In this vacuum housing a level ion beam is turned down a flight tube. Origin: where beam and tube axes cross; y along the beam, z up, in mm.

- Front, y −144: 100 × 3 O-ring; four M6 bolts at x ±36, z ±20. A 34 diameter lens enters on the beam's axis; the 44 diameter cell behind it must be held back.
- Underside, z −64: tube flange 260 across, 220 × 3 O-ring, eight M6 at radius 122; 15 kg hangs here. Bore 170.
- Bearer 30 wide, centred at y 150: two M8 at x ±50.
- Floor, z −36: disc 204 across, four M4 at radius 93.
- Top, z 62: lid 270 square, 3 mm cord, M5 at x and y ±120.
- Left: five M16 feedthroughs, 20 long, 35 apart. Right: M16 gauge, M10 valve.
- Vacuum inside, air outside; keep it light.
- 150 a year.

Five outer faces carry seals or threads, so the housing is milled from one aluminium block, 270 × 309 × 126 mm, with no weld to leak. It holds about 5.1 litres of metal: 14 kg, against 41 kg in stainless steel.

The pocket is 220 mm square with corners of 40 mm radius. The lid's groove follows them and leaves the corners free for screws. A square-cornered groove would reach 118.9 mm from the centre and cut into the M5 holes, which begin at 117.5 mm. All grooves are 2.4 mm deep, which squeezes a 3 mm cord by 20%.

The front opening is 50 mm wide and 6 mm off the axis. On one side its edge clears the lens by 2 mm and overlaps the cell by 3 mm, so it holds the cell back.

Side walls of 25 mm take the feedthroughs' whole thread. The rear runs to y 165, so the full width of the bearer supports it behind the tube's flange. The bolt holes are blind, so none lets in air from outside. The four M6 at the front and the four M4 in the floor lie inside the seals, though, and under a plain screw each traps air that seeps slowly into the vacuum: these eight need vented screws, bored through lengthwise.

The model, in CadQuery:

```python
"""Flight housing."""

import cadquery as cq

HOUSING_Z = (-64, 62)
HOUSING_LONG = 521
CHAMBER_FLOOR = -36
BEARER_Y, BEARER_BOLTS = (184, 815), (-50, 50)
TOF_Y = 665
TOF_HALF = 135
TOF_REAR = 830
TOF_BOLTS = [(x, z) for x in (-36, 36) for z in (-20, 20)]
# bolt circles: radius, start angle, angle, count
TOF_LID_SCREWS, TOF_SEAL = (120 * 2**0.5, 45, 360, 4), (-116, 116, -116, 116, 46)
TOF_PORTS = [(TOF_Y + 35 * k, 40) for k in range(-2, 3)]  # lenses, puller, pusher, channel plates, anode
GAUGE, VENT = (TOF_Y, 20), (TOF_Y + 55, 20)
OPTICS_SCREWS = (93, 45, 360, 4)
FLIGHT_D = 220
FLIGHT_BOLTS = (122, 22.5, 360, 8)
FLIGHT_BORE = 170


def block(x0, x1, y0, y1, radius, low, high):
    """An upright block with rounded corners."""
    return (
        cq.Workplane("XY", origin=((x0 + x1) / 2, (y0 + y1) / 2, low))
        .rect(x1 - x0, y1 - y0)
        .extrude(high - low)
        .edges("|Z")
        .fillet(radius)
    )


def gland(face, bore, cord):
    """Face groove that squeezes an O-ring by a fifth; the ring sits on its inner wall."""
    return face.circle((bore + 2.9 * cord) / 2).circle((bore + 0.1 * cord) / 2).extrude(0.8 * cord)


def cord_groove(x0, x1, y0, y1, radius, top):
    """The same for a 3 mm cord laid round a lid."""
    ring, inner = (
        block(x0 - out, x1 + out, y0 - out, y1 + out, radius + out, top - 2.4, top) for out in (2.9, -1.3)
    )
    return ring.cut(inner)


under, top = HOUSING_Z
front = HOUSING_LONG - TOF_Y
rear = TOF_REAR - TOF_Y

# about the flight tube's axis
part = (
    cq.Workplane("XY", origin=(0, (front + rear) / 2, under))
    .rect(2 * TOF_HALF, rear - front)
    .extrude(top - under)
    .cut(block(-110, 110, -110, 110, 40, CHAMBER_FLOOR, top))
    .cut(cord_groove(*TOF_SEAL, top))
    .cut(gland(cq.Workplane("XY", origin=(0, 0, under)), FLIGHT_D, 3))
    .cut(gland(cq.Workplane("ZX", origin=(0, front, 0)), 100, 3))
)

# lid and optics screws, from above
part = (
    part.copyWorkplane(cq.Workplane("XY", origin=(0, 0, top)))
    .polarArray(*TOF_LID_SCREWS)
    .circle(5 / 2)
    .cutBlind(-17)
    .copyWorkplane(cq.Workplane("XY", origin=(0, 0, CHAMBER_FLOOR)))
    .polarArray(*OPTICS_SCREWS)
    .circle(4 / 2)
    .cutBlind(-11)
)

# flight tube and bearers, from below
underside = cq.Workplane("XY", origin=(0, 0, under))
part = (
    part.copyWorkplane(underside)
    .circle(FLIGHT_BORE / 2)
    .cutBlind(CHAMBER_FLOOR - under)
    .copyWorkplane(underside)
    .polarArray(*FLIGHT_BOLTS)
    .circle(6 / 2)
    .cutBlind(14)
    .copyWorkplane(underside)
    .pushPoints([(x, BEARER_Y[1] - TOF_Y) for x in BEARER_BOLTS])
    .circle(8 / 2)
    .cutBlind(20)
)

# front face
front_face = cq.Workplane("XZ", origin=(0, front, 0))
part = (
    part.copyWorkplane(front_face)
    .pushPoints([(-6, 0)])
    .circle(50 / 2)
    .cutBlind(-35)
    .copyWorkplane(front_face)
    .pushPoints(TOF_BOLTS)
    .circle(6 / 2)
    .cutBlind(-16)
)

# ports in the sides
left = cq.Workplane("YZ", origin=(-TOF_HALF, -TOF_Y, 0))
right = cq.Workplane("YZ", origin=(TOF_HALF, -TOF_Y, 0))
part = (
    part.copyWorkplane(left)
    .pushPoints(TOF_PORTS)
    .circle(16 / 2)
    .cutBlind(28)
    .copyWorkplane(right)
    .pushPoints([GAUGE])
    .circle(16 / 2)
    .cutBlind(-25)
    .copyWorkplane(right)
    .pushPoints([VENT])
    .circle(10 / 2)
    .cutBlind(-25)
)

result = part
```
